At the tip of each drone arm a motor mount sits on the tube. This part closes it from below, clamps the tube and cools the speed controller. Six a drone, 12,000 a year.

Datum in mm: x outward from the rotor's axis, z up from the tube's axis.

- Tube: 40 across, ends at x = −26, with a 6.1 hole in its underside at x = −52 that sets the rotor upright.
- Mount: lower face at z = 0.3, M4 threads at (−70, ±32), (−49, ±32) and (44, ±32).
- Controller, potted and with sealed sockets: x = −23 to 39, 45 wide, base at z = −20 on a 0.5 thermal pad; M3 screws at (−14.5 and 30.5, ±15).
- A thin lamp lens, 39.7 across, sits between both parts from x = 44 to 50. It must not be squeezed.
- Rotor thrust: 211 N upward at x = 0.
- Inboard limit x = −90. The rotor's wash blows down past it.
- Pesticide and rain.

Thrust tilts the mount on the tube, and the cover holds it down with about 211 × 77 / 51 = 319 N. A380 carries that easily and conducts heat, and 12,000 a year pay for a die that also casts the fins and holes.

The cover's face lies at z = −0.3, so 0.6 mm stays open and the screws really grip the tube. Under the tube is a trough with a 3 mm wall and three gussets, 3 thick under the ears and 2.3 at the foot, which spread the screws' pull. A peg, 6 across, enters the tube's hole by 2.5 mm.

At the lens the screws must not clamp hard. There the ears carry raised pads that land on the mount after 0.2 mm, before the lens is loaded: the bore is then still 39.8 high.

The controller stands in a tray with a 2.5 mm floor. Seven fins under it, 1.8 thick at the root, 1.6 at the tip and 5.5 high, lie across the arm in the rotor's wash. Painting leaves the tray's floor bare for the pad.

The part in build123d (millimetres):

```python
"""Mount cover."""

from functools import cache
from math import radians, tan
from build123d import *

DRAFT = 0.6
DIE_DRAFT = 1.5
CLEAR = {3: 3.4, 4: 4.5, 5: 5.5, 6: 6.6}  # clearance holes
TUBE_D = 40
POD_WALL = 2.2
POD_SPLIT = 0.3
NECK_X = -78
NECK_W = 54
SNOUT_X = 50
SADDLE_T = 4.5
CLOCK_X, CLOCK_D, CLOCK_H = -52, 6, 2.5  # a peg in the cover enters the tube, and sets the rotor's axis upright
CLAMP_SCREWS = [(x, s * y) for x, y in ((-70, 32), (-49, 32), (44, 32)) for s in (1, -1)]
COVER_EAR_T = 6
POD_EAR_D = 11
FRONT_TAKE_UP = 0.2
TROUGH_WALL, GUSSET_X, GUSSET_T, GUSSET_FOOT = 3, (-76, -59.5, -43), 3.2, (14, -26.5)  # the cover under the tube
TRAY_X, TRAY_Z, TRAY_WALL, FIN_X, FIN_T, FIN_Y, FIN_Z = (-27, 43.5), -23, 2.5, range(-19, 36, 9), 2.6, 31.5, -28.5  # the cover under the speed controller is its heat sink
ESC_SCREWS = [(x, y) for x in (-14.5, 30.5) for y in (-15, 15)]
UP = Vector(0, 0, 1)
CUT, KEEP = Mode.SUBTRACT, Mode.INTERSECT


def slope(angle):
    return tan(radians(angle))


def both(points):
    """The places on the right, and their twins on the left."""
    return [(x, s * y) for x, y in points for s in (1, -1)]


def box(x0, x1, y0, y1):
    return [(x0, y0), (x1, y0), (x1, y1), (x0, y1)]


def inset(points, by):
    """The outline moved inward."""
    corners = list(zip(points[-1:] + points[:-1], points, points[1:] + points[:1]))
    sense = 1 if sum(b[0] * c[1] - c[0] * b[1] for _, b, c in corners) > 0 else -1
    moved = []
    for a, b, c in corners:
        m, n = (UP.cross(Vector(q) - Vector(p)).normalized() * sense for p, q in ((a, b), (b, c)))
        at = Vector(b) + (m + n) * (by / (1 + m.dot(n)))
        moved.append((at.X, at.Y))
    return moved


def sketch(points, on=Plane.XY, r=0):
    with BuildSketch(on) as drawn:
        Polygon(*points, align=None)
        if r:
            fillet(drawn.vertices(), r)
    return drawn.sketch


def pad(points, z0, z1, draft=0, r=0, on=Plane.XY, mode=Mode.ADD):
    """Extrudes an outline from z0 to z1; its sides lean in by draft on the way."""
    lean = abs(z1 - z0) * slope(draft)
    if not draft:
        return extrude(sketch(points, on.offset(z0), r), z1 - z0, dir=on.z_dir, mode=mode)
    return loft([sketch(points, on.offset(z0), r), sketch(inset(points, lean), on.offset(z1), r and max(r - lean, r / 4))], ruled=True, mode=mode)


def drafted(points, z0, z1, draft, on=Plane.XY, mode=Mode.ADD):
    """A pad with draft whose sides are true planes, for bodies whose corners are rounded afterward."""
    a, b = ([on.from_local_coords((x, y, z)) for x, y in outline] for outline, z in ((points, z0), (inset(points, abs(z1 - z0) * slope(draft)), z1)))
    add(Solid(Shell([Face(Wire.make_polygon(corners)) for corners in (a, b, *zip(a, a[1:] + a[:1], b[1:] + b[:1], b))])), mode=mode)


def pegs(places, d, z0, z1, draft=0, on=Plane.XY, mode=Mode.ADD):
    """Round bosses or holes, d across at z0, that narrow by draft toward z1."""
    length, way = abs(z1 - z0), on.z_dir * (1 if z1 > z0 else -1)
    starts = [Plane(on.from_local_coords((x, y, z0)), x_dir=on.x_dir, z_dir=way) for x, y in places]
    add([Solid.make_cone(d / 2, d / 2 - length * slope(draft), length, p) if draft else Solid.make_cylinder(d / 2, length, p) for p in starts], mode=mode)


def peg(d, z0, z1, draft=0, on=Plane.XY, mode=Mode.ADD):
    pegs([(0, 0)], d, z0, z1, draft, on, mode)


def strip(a, b, width):
    side = UP.cross(Vector(b) - Vector(a)).normalized() * (width / 2)
    return [(p.X, p.Y) for p in (Vector(a) - side, Vector(b) - side, Vector(b) + side, Vector(a) + side)]


def ribs(lines, t, z0, z1, draft=DRAFT, on=Plane.XY):
    with BuildPart() as webs:
        for a, b in lines:
            drafted(strip(a, b, t), z0, z1, draft, on=on)
    return webs.part


END_VIEW = Plane.YZ  # sketches in y and z; the normal is x


def pod_box(less, z0, z1, mode=Mode.ADD):
    """The outline of the mount's box; here it gives the plate at the cover's upper face."""
    pad(box(NECK_X + (SADDLE_T if less else 0), SNOUT_X - less * 1.6, less - NECK_W / 2, NECK_W / 2 - less), z0, z1, DIE_DRAFT, r=5 - less, mode=mode)


def pod_ears(z0, z1):
    (x0, y), _, (x1, _), _, (x2, _), _ = CLAMP_SCREWS
    for s in (1, -1):
        for a, b in ((x0, x1), (x2, x2)):
            pad(box(a - POD_EAR_D / 2, b + POD_EAR_D / 2, s * (NECK_W / 2 - 10), s * (y + POD_EAR_D / 2)), z0, z1, 2, r=POD_EAR_D / 2 - 0.5)


def tray_room():
    with BuildPart() as room:
        pad(inset(box(*TRAY_X, -NECK_W / 2, NECK_W / 2), TRAY_WALL), -POD_SPLIT, TRAY_Z + TRAY_WALL, 2, r=3)
    return room.part


@cache
def make_mount_cover():
    """It clamps the tube across an open split; drawn tight, its front ears land on the mount before the lens is squeezed."""
    top, (front, ear_y), (foot_y, foot_z) = -POD_SPLIT, CLAMP_SCREWS[-2], GUSSET_FOOT
    with BuildPart() as trough:
        peg(TUBE_D + 2 * TROUGH_WALL, NECK_X, TRAY_X[0] + 2, on=END_VIEW)
        peg(TUBE_D + 2 * POD_WALL, TRAY_X[1] - 2, SNOUT_X, on=END_VIEW)
        pad(box(NECK_X + 0.2, SNOUT_X - 0.2, -30, 30), top, -30, DIE_DRAFT, mode=KEEP)
    with BuildPart() as gussets:
        add(ribs([((x, -40), (x, 40)) for x in GUSSET_X], GUSSET_T, top, foot_z, 1))
        pad([(ear_y + 2.2, 0), (ear_y + 2, top - COVER_EAR_T), (foot_y, foot_z), (-foot_y, foot_z), (-ear_y - 2, top - COVER_EAR_T), (-ear_y - 2.2, 0)], NECK_X, 0, on=END_VIEW, mode=KEEP)
    with BuildPart() as cover:
        pod_box(0, top, top - POD_WALL)
        pod_ears(top, top - COVER_EAR_T)
        pad(box(*TRAY_X, -NECK_W / 2, NECK_W / 2), top, TRAY_Z, DIE_DRAFT, r=5)
        add([trough.part, gussets.part, ribs([((x, -FIN_Y), (x, FIN_Y)) for x in FIN_X], FIN_T, top, FIN_Z, 1)])
        pegs(both([(front, ear_y)]), POD_EAR_D - 2, top, POD_SPLIT - FRONT_TAKE_UP, 5)
        add(tray_room(), mode=CUT)
        peg(TUBE_D, NECK_X - 1, SNOUT_X + 1, on=END_VIEW, mode=CUT)
        pegs([(CLOCK_X, 0)], CLOCK_D, -TUBE_D / 2 - 0.5, CLOCK_H - TUBE_D / 2, 2)
        pegs(CLAMP_SCREWS, CLEAR[4], POD_SPLIT, top - COVER_EAR_T, -DIE_DRAFT, mode=CUT)
        pegs(ESC_SCREWS, CLEAR[3], TRAY_Z + TRAY_WALL, TRAY_Z, -DIE_DRAFT, mode=CUT)
    return cover.part


result = make_mount_cover()
```
